Please design the stopper that keeps water out of a drone's arm tube beside its folding joint, while three leads pass through.

It goes into a metal ring with a 26 mm bore, 10 mm wide, fixed in a tube of 37 mm bore. Beyond the ring, towards the joint, 9 mm are free. Seen along the arm from the ring's centre, two power leads of 4.5 mm diameter pass at (8, 3) and (8, −3) mm and a signal lead of 2.5 mm at (3, 0). The joint swings 135 degrees and tugs at the leads, which mustn't creep through. The bare leads are threaded before their connectors go on. Each aircraft takes eight, so 3,200 a year.

Rubber can seal the ring and grip the leads with one squeeze. The plug is 27.5 mm in diameter in a 26 mm bore, and the 0.75 mm that it loses all round closes the three holes on their leads. So I mould the holes at the leads' own sizes, 4.5 and 2.5 mm, which still lets bare leads be threaded before the plug is pressed home.

It fills the ring's 10 mm for the longest grip. A chamfer of 1.25 mm makes its tip smaller than the bore, so it starts by hand. A flange of 30 × 2 mm stops it at the ring and gives something to pull on.

The power leads have 1.5 mm of rubber between them. EPDM stays soft outdoors, and the three holes are pins in the mould's lid.

The model, in build123d:

```python
"""Lead bung. Beside the fold it grips the leads, which are threaded through before their sockets go on. No water runs past it into the tube."""

from build123d import *

LEAD_IN = 0.5  # chamfer
BUNG_SQUEEZE = 0.75
DRIVE_D = 4.5
SIGNAL_D = 2.5
RING_BORE = 26
RING_WIDTH = 10
HEAD_D = 46
DRIVE_LANE, DRIVE_RISE, SIGNAL_LANE, BUNG_FLANGE = 8, 3, 3, (30, 2)  # where the bungs hold the leads
UP, DOWN = (Align.CENTER, Align.CENTER, Align.MIN), (Align.CENTER, Align.CENTER, Align.MAX)
CUT = Mode.SUBTRACT
BUNG_HOLES = [((DRIVE_LANE, DRIVE_RISE), DRIVE_D), ((DRIVE_LANE, -DRIVE_RISE), DRIVE_D), ((SIGNAL_LANE, 0), SIGNAL_D)]


def lead_holes():
    with BuildSketch() as holes:
        for at, d in BUNG_HOLES:
            with Locations(at):
                Circle(d / 2)
    return holes.sketch


holes = lead_holes()

with BuildPart() as bung:
    Cylinder(RING_BORE / 2 + BUNG_SQUEEZE, RING_WIDTH, align=DOWN)
    chamfer(bung.edges().sort_by(Axis.Z)[0], BUNG_SQUEEZE + LEAD_IN)
    Cylinder(BUNG_FLANGE[0] / 2, BUNG_FLANGE[1], align=UP)
    extrude(holes, HEAD_D, both=True, mode=CUT)

result = bung.part
```
